50,000 of these pinions a year go into a small servo. Each turns freely on a fixed, hardened 2 mm pin at up to 3,200 rpm and passes on 0.048 N m at stall. It is driven by a brass wheel, 1 mm thick, that must be fixed to it. Heights are from the face of the brass bush under it, which is flat from 1.16 mm radius outward and takes its thrust: the brass wheel lies from 0.15 to 1.15 mm, and the next gear on the pin starts at 3.5 mm. The pinion drives a 49-tooth wheel, module 0.3, shift -0.35, at 9 mm centres, with teeth between 1.65 and 3.05 mm. Grease is applied once, at assembly.

Centres of 9 mm with a 49-tooth wheel leave 11 teeth. A shift of 0.35 nearly removes the undercut of so small a gear and matches the wheel's -0.35.

Between the 2.02 mm bore and the tooth roots only 0.37 mm of metal is left. That, and running on a hard pin, calls for case-hardened 16MnCr5. It is turned, reamed and hobbed before hardening.

A plain press fit would have little to grip on, so the teeth themselves hold the wheel. Over 1 mm they are turned down to 3.4 mm, to press into a matching socket, and the full teeth behind form a shoulder. A 0.1 mm hub stands out beyond the wheel and runs on the bush, so the wheel doesn't rub.

The whole is 3.4 mm long, which leaves 0.05 mm of clearance at each end. The full teeth cover the driven wheel's 1.4 mm face.

The model, in CadQuery:

```python
"""First pinion."""

import math
import cadquery as cq

LEAD_IN = 0.3


class Gear:
    def __init__(self, module, teeth, shift, thinning):
        self.module = module
        self.teeth = teeth
        self.shift = shift
        self.thinning = thinning


PRESSURE_ANGLE = 20
FIRST_PINION = Gear(0.3, 11, 0.35, 0)
FIRST_FACE = 1
MIDDLE_PIN_D = 2
GEAR_PLAY = 0.02
GEAR_BREAK = 0.1


class Pinion:
    def __init__(self, gear, bore, length, hub, stub_d, stub_length):
        self.gear = gear
        self.bore = bore
        self.length = length
        self.hub = hub
        self.stub_d = stub_d
        self.stub_length = stub_length


FIRST = Pinion(FIRST_PINION, MIDDLE_PIN_D + GEAR_PLAY, 3.4, 0.1, 3.4, FIRST_FACE)


def polar(r, degrees):
    return (r * math.cos(math.radians(degrees)), r * math.sin(math.radians(degrees)))


def tip_r(gear):
    return gear.module * (gear.teeth / 2 + 1 + gear.shift)


def root_r(gear):
    return gear.module * (gear.teeth / 2 - 1.25 + gear.shift)


def base_r(gear):
    return gear.module * gear.teeth / 2 * math.cos(math.radians(PRESSURE_ANGLE))


def half_tooth(gear, r):
    """Half the angle that an involute tooth takes up at radius r."""
    alpha, roll = math.radians(PRESSURE_ANGLE), math.acos(min(1, base_r(gear) / r))
    thickness = gear.module * (math.pi / 2 + 2 * gear.shift * math.tan(alpha)) - gear.thinning
    return math.degrees(thickness / (gear.module * gear.teeth) + math.tan(alpha) - alpha - math.tan(roll) + roll)


def gear_outline(gear):
    """A spur gear with one tooth on +x."""
    start, tip, root = base_r(gear), tip_r(gear), root_r(gear)
    radii = (start, 0.6 * start + 0.4 * tip, tip)
    half, pitch = half_tooth(gear, start), 360 / gear.teeth
    outline = cq.Workplane("XY").moveTo(*polar(root, -half))
    for i in range(gear.teeth):
        middle = i * pitch
        left, right = ([polar(r, middle + side * half_tooth(gear, r)) for r in radii] for side in (1, -1))
        outline = (
            outline.lineTo(*right[0])
            .threePointArc(right[1], right[2])
            .threePointArc(polar(tip, middle), left[2])
            .threePointArc(left[1], left[0])
            .lineTo(*polar(root, middle + half))
            .threePointArc(polar(root, middle + pitch / 2), polar(root, middle + pitch - half))
        )
    return outline.close()


def pinion_profile(pinion):
    """The turned blank of a steel pinion, as (radius, z) from its hub. At both ends it runs on a plain ring inside its teeth."""
    stub, tip, ring = pinion.stub_d / 2, tip_r(pinion.gear), root_r(pinion.gear) - GEAR_BREAK / 2
    shoulder = pinion.hub + pinion.stub_length
    return [(ring, 0), (ring, pinion.hub), (stub, pinion.hub + LEAD_IN), (stub, shoulder), (tip, shoulder),
            (tip, pinion.length - GEAR_BREAK), (ring, pinion.length)]


pinion = FIRST

result = (
    cq.Workplane("XZ")
    .polyline([(pinion.bore / 2, 0), *pinion_profile(pinion), (pinion.bore / 2, pinion.length)])
    .close()
    .revolve(360, (0, 0, 0), (0, 1, 0))
    .intersect(gear_outline(pinion.gear).extrude(pinion.length))
)
```
